Reagent leaves a hand-pumped dispenser through a tube, 5 mm outside and 3 mm inside, that points straight down. Please design the tip for its end. Positions are from that end.

Going up, the tube is straight for 4 mm, then bends at 18 mm radius. A push-on cap seals on the tube's outside between 1 and 1.5 mm up, so the tube mustn't be swollen there. The cap also stops against the tube's end face. Below it, the cap leaves a round space 9.5 mm deep, 4.3 mm across at the top and 3.9 mm at the bottom.

A full dose is 25 ml in 3 s, from a pump piston of 266 mm². The tip may add at most 4 N to the hand's force with water. A hanging drop is a dosing error, so keep it small. The tip must stay in at 1.2 bar, which pushes with 0.12 × 7.1 = 0.85 N.

Acids, ethanol, bleach; steam at 121 °C; 20,000 a year.

The tip narrows the stream and must hold in a plain tube without disturbing the cap. PFA resists the reagents and can be injection moulded. The mould parts at the shoulder, so no seam runs along the sealing shank. The bead is then an undercut of 0.13 mm a side: the core pin must be drawn first, so that the warm PFA can give as the shank is pushed out.

The bore is 1.6 mm, or 2.01 mm². At 8.3 ml/s water leaves at 4.14 m/s, which takes ½ × 1000 × 4.14² = 8.6 kPa, or 2.3 N on the piston. The sharp entry takes about 0.3 of that again, and friction along the 10.5 mm bore about 0.2, so the whole is 8.6 × 1.5 = 12.9 kPa, or 3.4 N. The bare tube would take 0.2 N anyway, so the tip adds about 3.2 N, within the 4 N allowed. A 1.5 mm bore would take 3 N for the exit speed alone, but with entry and friction it would add about 4.2 N, 0.2 N more than allowed. A 1 mm bore would need over 20 N.

The outside tapers to 3.2 mm at the mouth. A drop hanging from that edge can weigh at most π × 3.2 × 0.072 = 0.72 mN, about 0.07 ml. From the bare 5 mm tube it could be 0.12 ml.

The shank is 5 mm long. Its first 2 mm are 3.04 mm across and hardly stretch the tube where the cap seals. Above them a 3.3 mm bead, 0.3 mm tight, holds and seals. The 4.1 mm shoulder stops on the tube's end and leaves its outer edge free for the cap.

The part in OpenSCAD (millimetres):

```openscad
// Nozzle.

$fn = 96;

SQUEEZE = 0.3;
TUBE_D = 5;
TUBE_WALL = 1;
NOZZLE_D = 4.1;
NOZZLE_L = 5.5;
NOZZLE_TIP = 3.2;
NOZZLE_BORE = 1.6;
NOZZLE_SHANK = 5;
CAP_BAND = 1.5;

neck = (TUBE_D + 0.04) / 2 - TUBE_WALL;
shank = (TUBE_D + SQUEEZE) / 2 - TUBE_WALL;  // its bead lies beyond the cap's band

rotate_extrude()
    polygon([
        [NOZZLE_BORE / 2, -NOZZLE_L],
        [NOZZLE_TIP / 2, -NOZZLE_L],
        [NOZZLE_D / 2, 0],
        [neck, 0],
        [neck, CAP_BAND + 0.5],
        [shank, CAP_BAND + 1.2],
        [shank, NOZZLE_SHANK - 0.8],
        [shank - 0.25, NOZZLE_SHANK],
        [NOZZLE_BORE / 2 + 0.05, NOZZLE_SHANK]
    ]);
```
